- What it does: seats the round end of a skateboard axle carrier, which swings as the rider steers. No rattle is allowed.
- Socket in the aluminium baseplate: 18 mm across, straight for 8 mm from its rim, then a 118 degree drill point ending 13.4 mm below the rim.
- Stub: a 12.7 mm ball centred 3.5 mm below the rim, widening above that by 3 degrees a side.
- Motion: up to 30 degrees each way about a line 37 degrees off the socket's axis.
- Load: 1.3 kN into the socket and 1.45 kN sideways.
- Water and grit reach the joint.
- Yearly need: 20,000.

The joint has to be free of play yet let the stub swing, so the cup is soft: moulded polyurethane. It is 18.4 mm across at the mouth for an 18 mm socket. Pushing it in holds it there and closes it on the stub.

The inside copies the 12.7 mm ball and its 3 degree flare. Over the ball's 127 mm² the 1.3 kN load is about 10 MPa. The 1.45 kN sideways load is the harder case: it bears on the side of the ball and flare up to the rim, about 109 mm², at about 13 MPa. The wall is 2.7 mm at the mouth, 2.1 mm at the cone and 3.8 mm at the corner between them. A draft of 0.6 degrees outside lets the cup leave the mould along its axis.

The conical end is cut flat 0.8 mm short of the drill point, so the cone seats and not the tip. The cup ends at the socket's rim, 3.5 mm above the ball's centre. At full swing the stub tilts about 18 degrees and presses the rim by about 1.6 mm. In the socket the wall there is 2.5 mm, so 0.9 mm is left between the stub and the aluminium. Squeezed by nearly two thirds, the rim may take a set or split, and play would follow: sample cups must be swung to the full 30 degrees, wet and gritty, before the 20,000 are ordered.

The model, in CadQuery:

```python
"""Pivot cup."""

import math
import cadquery as cq

BALL_R = 6.35
CUP_H = 3.5
CUP_SQUEEZE = 0.4
CUP_TIP = 0.8
CUP_DRAFT = 0.6
SOCKET_D = 18
SOCKET_DEPTH = 8
DRILL_POINT = 118
DRAFT = 3


def tan(degrees):
    return math.tan(math.radians(degrees))


SOCKET_TIP = CUP_H - SOCKET_DEPTH - SOCKET_D / 2 / tan(DRILL_POINT / 2)  # from the pivot's centre


def socket(diameter, draft=0):
    """A cylinder that ends in a drill's point, about the pivot's centre."""
    foot = diameter / 2 - SOCKET_DEPTH * tan(draft)
    return (
        cq.Workplane("XZ")
        .polyline([(0, SOCKET_TIP), (foot, SOCKET_TIP + foot / tan(DRILL_POINT / 2)), (diameter / 2, CUP_H), (0, CUP_H)])
        .close()
        .revolve(360, (0, 0, 0), (0, 1, 0))
    )


def thimble(radius, height):
    """A ball about the origin that runs into a drafted cone, which widens upward."""

    def ball(degrees):
        return radius * math.cos(math.radians(degrees)), radius * math.sin(math.radians(degrees))

    x, y = ball(-DRAFT)
    return (
        cq.Workplane("XZ")
        .moveTo(0, -radius)
        .threePointArc(ball(-(90 + DRAFT) / 2), (x, y))
        .lineTo(x + (height - y) * tan(DRAFT), height)
        .lineTo(0, height)
        .close()
        .revolve(360, (0, 0, 0), (0, 1, 0))
    )


# Soft urethane, drawn oversize: pushed into the socket it stays there, and closes on the stub without play
cup = (
    socket(SOCKET_D + CUP_SQUEEZE, CUP_DRAFT)
    .copyWorkplane(cq.Workplane("XY", origin=(0, 0, SOCKET_TIP + CUP_TIP)))
    .split(keepTop=True)
    .cut(thimble(BALL_R, CUP_H))
)

result = cup
```
